- Holds a removable soap cup on the upright wall of a wash stand. The cup lifts off without tools, but not by accident.
- Datum: the wall, the cup's centre line and the level of its foot.
- Wall rivets: 4.8 mm, at 36 mm either side of centre and 115 mm up, and at 36 mm to the left, as one faces the wall, and 25 mm up.
- Cup: radius 47 mm, centred 61.5 mm from the wall, at 27.5 mm up; radius 54 mm, centred 67 mm out, at 150 mm up.
- Cup's lid: radius 57.8 mm, centred 67 mm from the wall. Its skirt starts 139 mm up and its rim ends 152.4 mm up.
- Cup's rails: from 100 to 134 mm up. Necks 27.6 mm across; toes 42 mm across, 7.3 to 9.9 mm from the wall. Between them a lug ends 134 mm up and 8.7 mm from the wall.
- Load: 1 kg when full, and pushes of about 27 N toward the wall, 15 mm up.
- Outdoors. 2,000 a year.

The cup should drop in from above and lock by itself. A hollow ridge on the plate has a slot that is open at the top, and the cup's rails slide down it until they rest on its lower end, 100 mm up.

Behind the slot stands a sprung tab, 3 mm thick and 21 mm wide. Its hook closes over the cup's lug with 1.5 mm of overlap. The tab bends over 34 mm, so the strain is 1.5 x 3 x 1.5 / 34² = 0.6%, which PP takes repeatedly. Its top stands 21 mm above the plate and 5.6 mm above the lid's rim, where a finger presses it back to free the cup.

The plate is injection moulded in PP with a 2.5 mm wall. The grade must be UV-stabilised, as plain PP turns brittle outdoors and the tab would snap. Two sides 43 mm deep, and a top edge cut out for the cup, stiffen the plate. The mould's core reaches the hook through the slot, so no slide is needed.

CAD program (CadQuery, mm):

```python
"""Soap bracket."""

import cadquery as cq

SKIN = 2.5  # injection mouldings
DRAFT = 0.6
RIVET_HOLE = 4.9
CUP_TOP = (-67, 54)
BRACKET_X, BRACKET_H, RIDGE_X, RIDGE_HALF = -43, 137, -12.6, 27
RAIL_Y, RAIL_Z = (11, 13.8, 21), (100, 134)  # the cup's two rails slide into the bracket's ridge
CATCH_X, CATCH_HALF, CATCH_TOP, CATCH_HOOK = (-8.4, -5.4), 10.6, 158, 1.8  # pressed back, the tab between them frees the cup
BRACKET_RIVETS = [(-36, 115), (36, 115), (36, 25)]


def mirrored(points):
    return points + [(-u, v) for u, v in reversed(points)]


def bracket_body(inset):
    def section(flare):
        return mirrored([(45 + flare - inset, -inset), (51.5 + flare - inset, BRACKET_H - 0.6 + flare - inset)])

    return (
        cq.Workplane("YZ", origin=(-inset, 0, 0))
        .polyline(section(0)).close()
        .workplane(offset=BRACKET_X + inset)
        .polyline(section(0.6)).close()
        .loft()
    )


def ridge(inset):
    points = mirrored([(RIDGE_HALF - inset, inset), (RIDGE_HALF - 1 - inset, RIDGE_X + inset)])
    return (
        cq.Workplane("XY", origin=(0, 0, -inset))
        .polyline([(x, y) for y, x in points]).close()
        .extrude(BRACKET_H - 1 + 2 * inset)
    )


(low, high), (front, back), half = RAIL_Z, CATCH_X, RAIL_Y[1]

slot = (
    cq.Workplane("YZ", origin=(RIDGE_X - 5, 0, 0))
    .polyline(mirrored([(half - 0.2, low), (half + 0.2, high), (half + 1.2, BRACKET_H + 1)])).close()
    .extrude(5 - RIDGE_X)
)
cup = cq.Workplane("XY", origin=(CUP_TOP[0], 0, BRACKET_H - 5)).circle(CUP_TOP[1] + 0.2).extrude(9)

# the catch stands on this shelf
shelf = (
    cq.Workplane("YZ", origin=(RIDGE_X + 1, 0, 0))
    .polyline(mirrored([(RIDGE_HALF, low - SKIN), (RIDGE_HALF, low)])).close()
    .extrude(-RIDGE_X - 2, taper=DRAFT)
    .intersect(ridge(1))
)
catch = (
    cq.Workplane("XZ")
    .polyline([
        (back, low - 1),
        (back, CATCH_TOP),
        (front, CATCH_TOP),
        (front, high + 4.5),
        (front - CATCH_HOOK, high + 0.9),
        (front - CATCH_HOOK, high + 0.3),
        (front, high + 0.3),
        (front, low - 1),
    ]).close()
    .extrude(CATCH_HALF, both=True)
    .edges("|Y").edges(">Z").fillet(1)
)
rivets = cq.Workplane("YZ").pushPoints(BRACKET_RIVETS).circle(RIVET_HOLE / 2).extrude(-SKIN)

result = (
    bracket_body(0)
    .cut(bracket_body(SKIN))
    .union(ridge(0))
    .cut(ridge(SKIN))
    .cut(slot)
    .cut(cup)
    .union(shelf)
    .union(catch)
    .cut(rivets)
)
```
